Two identical pieces close a decorative ring round the foot of a bird cage and hold the cage on its base. Measured from the cage's centre, the outer sides of the 1.6 mm brass wires lie on an octagon 335 × 211 mm with corners cut by 34.4, with a twisted wire 2.6 across in each corner; a wire stands in the middle of each short side and the next is 14.2 away, and an 11 mm strap between those two will back the joint. One 3 mm round-head wood screw per piece, 7.5 right of the middle of the long side and 6.5 above the base, takes half the 60 N lifting load; 120 pieces a year go into dry rooms, with hand punches as the only forming tools.

Brass strip solders to the wires, so I cut it from 0.5 sheet, 13 high, pattern it flat and bend it. Its four corners have an inside radius of 1.3, which nests the twisted wires.

The ends lie 7.1 off the middle of the short sides, midway between two wires. That leaves room for the strap, and one piece turned half round makes the other half. Each end stops 0.05 short, so the joint doesn't bind.

The screw hole is 3.2. A lift of 30 N bears on it with 30 / (3 × 0.5) = 20 MPa, which thin brass stands.

Two rows of leaning laurel leaves and two rows of square beads are raised 0.3, with matching hollows behind, as punches leave them. The pattern stops short of bends and ends, and the leaves leave a gap round the screw head.

The model, in FreeCAD:

```python
"""Foot band."""

import math
import FreeCAD as App
import Part
from FreeCAD import Vector

BODY_X, BODY_Y, CANT = 172, 110, 37  # half width, half depth and corner cut of the walls
WIRE_D = 1.6
ROPE_D = 2.6
SIDE_GAPS = 5  # wire gaps on half a side
BAND_IN = 4
BAND_T = 0.5
FOOT_BAND_H = 13
WIRE_IN = BAND_IN + BAND_T + WIRE_D / 2
LEAF_L, LEAF_W, LEAF_ROW, LEAN, BEAD_ROW = 3.6, 1.2, 2.3, 45, 5.5
LAUREL_PITCH, BEAD_W, BEAD_PITCH, EMBOSS_H = 4.4, 0.5, 2.2, 0.3  # the beads along the edges are square
BAND_MARGIN, SEAM = 5.5, 0.05
BAND_SCREW_X, BAND_SCREW_ROOM = 7.5, 5.5

X_AXIS, Z_AXIS = Vector(1, 0, 0), Vector(0, 0, 1)


def outline(points):
    """A face from corners (x, y, radius)."""
    corners, bends = [Vector(x, y, 0) for x, y, r in points], []
    for k, p in enumerate(corners):
        r = points[k][2]
        if not r:
            bends.append((p, None, p))
            continue
        a = (corners[k - 1] - p).normalize()
        b = (corners[(k + 1) % len(corners)] - p).normalize()
        half = a.getAngle(b) / 2
        bends.append((p + a * (r / math.tan(half)),
                      p + (a + b).normalize() * (r / math.sin(half) - r),
                      p + b * (r / math.tan(half))))
    edges = []
    for k, (start, middle, end) in enumerate(bends):
        if middle is not None:
            edges.append(Part.Arc(start, middle, end).toShape())
        edges.append(Part.LineSegment(end, bends[(k + 1) % len(bends)][0]).toShape())
    return Part.Face(Part.Wire(edges))


def octagon(inward):
    """The plan of the base, so far inside its walls, from the right end of the front."""
    x, y, c = BODY_X - inward, BODY_Y - inward, CANT - inward * (2 - math.sqrt(2))
    return [(x - c, -y), (x, c - y), (x, y - c), (x - c, y), (c - x, y), (-x, y - c), (-x, c - y), (c - x, -y)]


def facets(inward=0):
    """Length and place of the eight sides, from the front; x runs along a side and y inward."""
    corners = octagon(inward)
    return [(math.dist(a, b), App.Placement(Vector((a[0] + b[0]) / 2, (a[1] + b[1]) / 2, 0), App.Rotation(Z_AXIS, 45 * k)))
            for k, (a, b) in enumerate(zip(corners[-1:] + corners, corners))]


SIDE_PITCH = -octagon(WIRE_IN)[1][1] / SIDE_GAPS


def half_ring(inward, r):
    """One face of half a band, from a seam to the one opposite."""
    x, corners = BODY_X - inward, octagon(inward)
    return [(-x, -SIDE_PITCH / 2 - SEAM, 0), *((*corners[k], r) for k in (6, 7, 0, 1)), (x, SIDE_PITCH / 2 - SEAM, 0)]


def evenly(x0, x1, pitch):
    count = int((x1 - x0) / pitch) + 1
    return [(x0 + x1) / 2 + (i - (count - 1) / 2) * pitch for i in range(count)]


def band_pattern():
    """For the five sides of a half band: the side, its laurel leaves (x, y, lean) and the beads along its edges (x, y)."""
    pattern = []
    for k in (6, 7, 0, 1, 2):
        half = facets(BAND_IN)[k][0] / 2 - BAND_MARGIN
        x0, x1 = (SIDE_PITCH / 2 + 3 if k == 6 else -half), (SIDE_PITCH / 2 - 3 if k == 2 else half)
        row = [x for x in evenly(x0, x1, LAUREL_PITCH) if not (k == 0 and abs(x - BAND_SCREW_X) < BAND_SCREW_ROOM)]
        pattern.append((k, [(x, s * LEAF_ROW, -s * LEAN) for s in (1, -1) for x in row],
                        [(x, s * BEAD_ROW) for s in (1, -1) for x in evenly(x0, x1, BEAD_PITCH)]))
    return pattern


def emboss(length, width):
    x, rims = (length - width) / 2, []
    for z, r in ((0, width / 2 + EMBOSS_H), (EMBOSS_H, width / 2)):
        rims.append(Part.Wire([
            Part.Arc(Vector(-x, r, z), Vector(-x - r, 0, z), Vector(-x, -r, z)).toShape(),
            Part.LineSegment(Vector(-x, -r, z), Vector(x, -r, z)).toShape(),
            Part.Arc(Vector(x, -r, z), Vector(x + r, 0, z), Vector(x, r, z)).toShape(),
            Part.LineSegment(Vector(x, r, z), Vector(-x, r, z)).toShape(),
        ]))
    return Part.makeLoft(rims, True, True)


foot, top = BEAD_W / 2 + EMBOSS_H, BEAD_W / 2
bead = Part.makeWedge(-foot, 0, -foot, -top, -top, foot, EMBOSS_H, foot, top, top).rotated(Vector(0, 0, 0), X_AXIS, 90)
leaf, forms = emboss(LEAF_L, LEAF_W), []
for k, leaves, beads in band_pattern():
    face = facets(BAND_IN)[k][1] * App.Placement(Vector(0, 0, FOOT_BAND_H / 2), App.Rotation(X_AXIS, 90))
    forms += [(face * App.Placement(Vector(x, y, 0), App.Rotation(Z_AXIS, lean)), leaf) for x, y, lean in leaves]
    forms += [(face * App.Placement(Vector(x, y, 0), App.Rotation()), bead) for x, y in beads]

section = outline(half_ring(BAND_IN, ROPE_D / 2 + BAND_T) + half_ring(BAND_IN + BAND_T, ROPE_D / 2)[::-1])
piece = section.extrude(Vector(0, 0, FOOT_BAND_H))
piece = piece.cut(Part.makeCylinder(3.2 / 2, BODY_Y, Vector(BAND_SCREW_X, -BODY_Y, FOOT_BAND_H / 2), Vector(0, 1, 0)))
piece = piece.fuse([form.transformed(place.toMatrix()) for place, form in forms])
sink = App.Placement(Vector(0, 0, -BAND_T), App.Rotation())
piece = piece.cut([form.transformed((place * sink).toMatrix()) for place, form in forms])

result = piece
Part.show(result)
```
